Three infrared sensors warn a floor robot of stairs. Each has an emitter and a receiver that look down through the robot's bottom plate. A transparent part must keep dust away from both; 150,000 are needed a year.

- Datum: the plate's outer face, and the midpoint between the two optical axes. Inward is positive.
- The plate is 2 mm thick and has two round holes of 7.5 mm, 9.2 mm apart.
- The sensor's circuit board lies at 10 mm, with emitter and receiver facing the holes.
- An opaque wall, 1.4 mm thick and 8 mm long, stands between the axes from the plate up to 9.7 mm. It must stay, because light must not cross inside.
- Along the line of the holes, 12 mm is free on either side of the middle.
- Across that line, at two of the three sensors, the plate's inner face is flat for only 3.9 mm on one side. There it rounds down, at a radius of 3 mm, into the robot's hollow belly.
- Nothing may project below the plate, where fluff would gather.
- Owners wipe it with a damp cloth, and grit strikes it.

Grit and wiping call for a tough clear plastic, so the part is moulded in polycarbonate. Emitter and receiver each get their own pane, because a single pane would carry light from one to the other under the wall.

The panes are 7.2 mm across and 1.2 mm thick. They fill the holes flush with the plate's outer face, so fluff finds no ledge. From each pane a sleeve rises to 0.2 mm below the board and keeps dust inside the robot off the pane's back.

A flange, 19.8 x 12.4 mm and 1.2 mm thick, joins the two and rests on the plate's inner face, where it can be glued. At two of the sensors one long edge overhangs the plate's rounding by 2.3 mm, and there the glue must fill a gap that opens to 1 mm. A slot of 1.7 x 8.4 mm in it passes the opaque wall, which then stands between the sleeves. Light that still creeps round the slot's ends must be measured. The mould parts at the flange and is gated there, so no mark lies in the light's path.

The model, in FreeCAD:

```python
"""Sensor window. Heights count from the floor: the plate's outer face, the brief's datum, lies at RIM_Z, and inward is +z."""

import math

import FreeCAD as App
import Part
from FreeCAD import Vector

WALL = 2
RIM_Z = 25
PLATE_Z = RIM_Z + WALL
SENSOR_Z = 35
PANE_X, PANE_D, BAFFLE = 4.6, 7.2, (1.4, 8)  # a pane each for emitter and receiver, with a wall between them


def plate(w, h, z0, z1, r=0):
    """A plate centred on the z axis, from z0 up to z1, with its upright edges rounded by r."""
    solid = Part.makeBox(w, h, z1 - z0, Vector(-w / 2, -h / 2, z0))
    if r:
        solid = solid.makeFillet(r, [e for e in solid.Edges if e.BoundBox.ZLength > (z1 - z0) / 2])
    return solid


def discs(points, d, z0, z1, draft):
    """Round prisms from z0 to z1, up or down, narrowing on the way by the draft."""
    height = abs(z1 - z0)
    end_r = d / 2 - height * math.tan(math.radians(draft))
    direction = Vector(0, 0, 1 if z1 > z0 else -1)
    return [Part.makeCone(d / 2, end_r, height, Vector(x, y, z0), direction) for x, y in points]


panes = [(PANE_X, 0), (-PANE_X, 0)]
window = plate(2 * PANE_X + PANE_D + 3.4, BAFFLE[1] + 4.4, PLATE_Z, PLATE_Z + 1.2, 3)
window = window.cut(plate(BAFFLE[0] + 0.3, BAFFLE[1] + 0.4, PLATE_Z - 1, PLATE_Z + 2.2))
window = window.multiFuse(
    discs(panes, PANE_D, PLATE_Z, RIM_Z, 3)
    + discs(panes, PANE_D - 0.2, PLATE_Z + 1.2, SENSOR_Z - 0.2, 0.7)  # sleeves up to the board keep dust off the panes
).removeSplitter()
for bore in discs(panes, PANE_D - 2.6, SENSOR_Z - 0.2, RIM_Z + 1.2, 0.7):
    window = window.cut(bore)

result = window.removeSplitter()
Part.show(result)
```
